Please design the insulating body of an indoor post that holds a 35 kV busbar 320 mm above an earthed frame.

Datum is the centre of the flat foot. The body holds six round-tipped brass inserts, mouths flush:
- Foot: one 38 mm across, 66 long, at the centre, with ring grooves of radius 3, 2.5 deep, at heights 22, 32 and 42. Two 15.5 across, 50 long, at 33 either side.
- Top, on the same line: three 13.5 across, 50 long, at 0 and ±23. A 2 mm wire, 58 long, joins them at height 278.
- The five smaller ones have a groove of radius 6, 1.75 deep, 36 from the mouth.
- A diamond knurl keeps each from turning: from 4 to 26 from the mouth on the five smaller ones, from 4 to 16 on the large one.

A fault pushes the top sideways with 8 kN from any direction. Service voltage is 23.4 kV to earth, with light dust and occasional condensation; we want at least 650 mm of surface path. Stay within 170 mm across. We need 20,000 a year.

The body must be beam and insulator at once, so I make it one solid piece of silica-filled epoxy, cast round the inserts by automatic pressure gelation. The resin shrinks onto the brass and fills the grooves.

The moment at the foot is 8 x 0.32 = 2.56 kN m. A 100 mm core sees 26 MPa there, or 29 MPa if the inserts carry nothing; the resin breaks at about 110. The core tapers to 80 mm at the top, which still leaves 10.2 mm of resin outside the outer live inserts.

Fourteen sheds stretch the surface path from 320 to about 758 mm. Large ones, 150 mm across at the foot, alternate with small ones from 129 mm, so large rims stay about 34 mm apart and drops do not bridge them.

The mould parts through the axis. Flanks of 9° and 14° release from it, and radii of 3 mm at the roots and 2.5 mm at the rims ease the stress and the field there. A seam 0.15 mm high remains on two sides.

The part in build123d (millimetres):

```python
"""Body."""

from math import radians, sin, tan
from types import SimpleNamespace
from build123d import *

HEIGHT = 320
FOOT_D = 100
TOP_D = 80
END_EDGE_R = 1.5
SHEDS = 14  # large and small in turn, from the foot up
SHED_MARGIN = 32  # from each end face to the middle of the nearest shed
SHED_PITCH = (HEIGHT - 2 * SHED_MARGIN) / (SHEDS - 1)
LARGE_SHED = SimpleNamespace(lowest_d=150, step=3, flank_angle=9)
SMALL_SHED = SimpleNamespace(lowest_d=129, step=2.5, flank_angle=14)
RIM_R = 2.5
ROOT_R = 3
SEAM_WIDTH = 0.4
SEAM_HEIGHT = 0.15
M10 = SimpleNamespace(d=10, pitch=1.5, depth=20, drill_depth=27)  # ISO 261, for the busbar's bolts and the frame's side bolts
M24 = SimpleNamespace(d=24, pitch=3, depth=36, drill_depth=50)  # ISO 261, for the frame's centre bolt, which also earths
SMALL_BUSH = SimpleNamespace(thread=M10, d=13.5, length=50, knurl=(4, 26), grooves=(36,), groove_r=6, groove_depth=1.75)
FOOT_BUSH = SimpleNamespace(thread=M10, d=15.5, length=50, knurl=(4, 26), grooves=(36,), groove_r=6, groove_depth=1.75)
BASE_BUSH = SimpleNamespace(thread=M24, d=38, length=66, knurl=(4, 16), grooves=(22, 32, 42), groove_r=3, groove_depth=2.5)
LIP_R = 1.5  # rounds the grooves' edges against discharge and cracks
TOP_SPACING = 46  # of the outer pair, as on indoor posts to IEC 60273
TOP_PLACES = [Location((0, side * TOP_SPACING / 2, HEIGHT), (180, 0, 0)) for side in (-1, 0, 1)]
LINK_D = 2
LINK_LENGTH = 58
LINK_DEPTH = 42  # under the top face
LINK_PLACE = Location((0, 0, HEIGHT - LINK_DEPTH))
FOOT_SPACING = 66
FOOT_PLACES = [Location((0, side * FOOT_SPACING / 2, 0)) for side in (-1, 1)]


def bush_blank(size):
    """The outside of a bush, with ring grooves and a domed tip, mouth down on z = 0."""
    r = size.d / 2
    with BuildPart() as blank:
        with BuildSketch(Plane.XZ) as section:
            with BuildLine():
                side = Polyline((0, size.length), (0, 0), (r, 0), (r, size.length - r))
                RadiusArc(side @ 1, side @ 0, -r)
            make_face()
            with Locations([(r - size.groove_depth + size.groove_r, z) for z in size.grooves]):
                Circle(size.groove_r, mode=Mode.SUBTRACT)
            fillet(section.vertices().filter_by(lambda v: size.knurl[1] < v.Y < size.grooves[-1] + size.groove_r), LIP_R)
        revolve(axis=Axis.Z)
    return blank.part


def make_bonding_link():
    with BuildPart() as link:
        with BuildSketch(Plane.XZ):
            Circle(LINK_D / 2)
        extrude(amount=LINK_LENGTH / 2, both=True)
    return link.part


with BuildPart() as body:
    # Tapered core with wedge-shaped sheds, rounded at rim and root
    with BuildSketch(Plane.XZ) as section:
        Polygon((0, 0), (FOOT_D / 2, 0), (TOP_D / 2, HEIGHT), (0, HEIGHT), align=None)
        for n in range(SHEDS):
            shed = SMALL_SHED if n % 2 else LARGE_SHED
            flank = radians(shed.flank_angle)
            apex = (shed.lowest_d - shed.step * (n // 2)) / 2 - RIM_R + RIM_R / sin(flank)
            with Locations((0, SHED_MARGIN + n * SHED_PITCH)):
                Polygon((0, -apex * tan(flank)), (apex, 0), (0, apex * tan(flank)), align=None)
        fillet(section.vertices().filter_by(lambda v: TOP_D / 2 < v.X < FOOT_D / 2), ROOT_R)
        fillet(section.vertices().filter_by(lambda v: v.X > FOOT_D / 2 + ROOT_R), RIM_R)
        for end in (0, -1):
            fillet(section.vertices().group_by(Axis.Y)[end].sort_by(Axis.X)[-1], END_EDGE_R)
    revolve(axis=Axis.Z)
    # Seam down both sides, where the mould halves meet
    with BuildSketch(Plane.XZ):
        offset(section.sketch_local, SEAM_HEIGHT)
        with Locations((0, HEIGHT / 2)):
            Rectangle(2 * LARGE_SHED.lowest_d, HEIGHT - 2 * END_EDGE_R, mode=Mode.INTERSECT)
        mirror(about=Plane.YZ)
    extrude(amount=SEAM_WIDTH / 2, both=True)
    # Room of the cast-in bushes and their link; the knurled bands are drawn plain
    add(bush_blank(BASE_BUSH), mode=Mode.SUBTRACT)
    with Locations(FOOT_PLACES):
        add(bush_blank(FOOT_BUSH), mode=Mode.SUBTRACT)
    with Locations(TOP_PLACES):
        add(bush_blank(SMALL_BUSH), mode=Mode.SUBTRACT)
    with Locations(LINK_PLACE):
        add(make_bonding_link(), mode=Mode.SUBTRACT)

result = body.part
```
